- Clamp screw, turned by hand, that presses loose brackets onto a pad while they are tacked.
- It runs in an M30 thread 100 mm long, in a fixed arm.
- Its lower end must travel from that arm's underside to 662 mm below it.
- Upper end: a handwheel, 12 mm thick with a 30.3 mm bore, is welded on. Allow 60 mm there.
- Lower end: a shoe, held by an M12 countersunk screw.
- Thrust: 2 kN, also when fully wound out. The screw leans 25 degrees over a level pad, so up to 0.6 kN also pushes its lower end sideways.
- It must stay tight when let go, and when the whole fixture is turned over.
- Weld spatter; six a year.

Length comes first. Fully wound out, 662 mm hangs below the arm and 100 mm is in its thread. With 60 mm for the handwheel that makes 822, and the screw is cut to 830.

Hanging that far out, it is a slender column. With a thread core of 25.7 mm, held only at the top, it would buckle at about 25 kN, twelve times the thrust. The sideways push matters more: 600 x 0.662 = 397 N m makes about 240 MPa in the core. M30 in S355 carries that, but not a much harder pull on the handwheel. Its 3.5 mm pitch climbs only 0.04 per unit round the thread, far less than friction, so it locks itself.

The screw is 30 mm round bar, cut off, chamfered 2 mm at both ends and threaded. The bar's own diameter fits the handwheel, so that end needs no turning down. The lower end has an M12 hole 24 mm deep for the shoe's screw.

The part in build123d (millimetres):

```python
"""Raking screw."""

from build123d import *

CLAMP_SCREW_D = 30
RAKING_SCREW_L = 830
SCREW_CHAMFER = 2
SHOE_TAP_DEPTH = 24


def round_bar(d, start, end, plane=Plane.XY, centres=((0, 0),), mode=Mode.ADD):
    """Bosses or bores square to a plane, between two heights above it."""
    with BuildSketch(plane.offset(start)) as circles:
        with Locations(*centres):
            Circle(d / 2)
    extrude(circles.sketch, amount=end - start, mode=mode)


def bore(d, start, end, plane=Plane.XY, centres=((0, 0),)):
    round_bar(d, start, end, plane, centres, Mode.SUBTRACT)


length = RAKING_SCREW_L

with BuildPart() as screw:
    round_bar(CLAMP_SCREW_D, 0, length)
    chamfer(screw.edges().filter_by(GeomType.CIRCLE), SCREW_CHAMFER)
    bore(12, 0, SHOE_TAP_DEPTH)

result = screw.part
```
